The door of our floor-standing motor control cabinet hangs on two lift-off hinges, 550 mm apart. Please design the male half of the lower one; we need 600 a year.

- **Door:** a 1.5 mm steel tray. The hinge axis is vertical and lies 7 mm from the inner faces of both its front and its side flange.
- **Cabinet:** a fixed steel eye, 7.8 mm bore and 65 mm long. A brass washer, 7.8 x 13 x 1 mm, lies on top of it and carries the door.
- **Hanging the door:** the upper pin reaches 16 mm below the top of its own eye. Yours must enter first, so that the fitter aims at one eye at a time.
- **Load:** the door weighs about 7 kg. When someone leans on it fully open, the lower hinge takes about 420 N sideways.

The cabinet stands indoors at 0 to 40 °C, and the door turns 135° by hand.

The part has to join a sheet-metal corner to a steel eye and guide the door home. It is round throughout, so I turn it in one piece from S355 and weld it into the door, with which it is powder coated.

The barrel is 14 mm in diameter. With its axis 7 mm from both faces it touches both, which gives two lines to weld along its 30 mm length. Its lower shoulder covers the 13 mm washer.

The pin is 7.5 mm, which leaves 0.3 mm of play in the eye. Powder would fill that, so pin and eye are masked. It is 22 mm long: 1 mm passes the washer and 21 mm enters the eye, 5 mm more than at the upper hinge, so this pin goes in first. The last 4 mm taper at 20° a side to a 4.6 mm tip, which still finds the bore when the door is 1.6 mm off.

The full diameter bears over 17 mm, so the side load acts about 9.5 mm below the shoulder: 420 x 9.5 / 41.4 mm³ = 96 MPa, well under the yield of 355 MPa.

The part in OpenSCAD (millimetres):

```openscad
// Lower hinge pin.

$fn = 96;

HINGE_BARREL_D = 14;
HINGE_BARREL_L = 30;
HINGE_PIN_D = 7.5;
LOWER_PIN_L = 22;
HINGE_PIN_LEAD = 4;
HINGE_PIN_TAPER = 20;
length = LOWER_PIN_L;

tip_r = HINGE_PIN_D / 2 - HINGE_PIN_LEAD * tan(HINGE_PIN_TAPER);

module pin() {
    rotate_extrude()
        polygon([
            [0, -length],
            [tip_r, -length],
            [HINGE_PIN_D / 2, -length + HINGE_PIN_LEAD],
            [HINGE_PIN_D / 2, 0],
            [HINGE_BARREL_D / 2, 0],
            [HINGE_BARREL_D / 2, HINGE_BARREL_L],
            [0, HINGE_BARREL_L]
        ]);
}

pin();
```
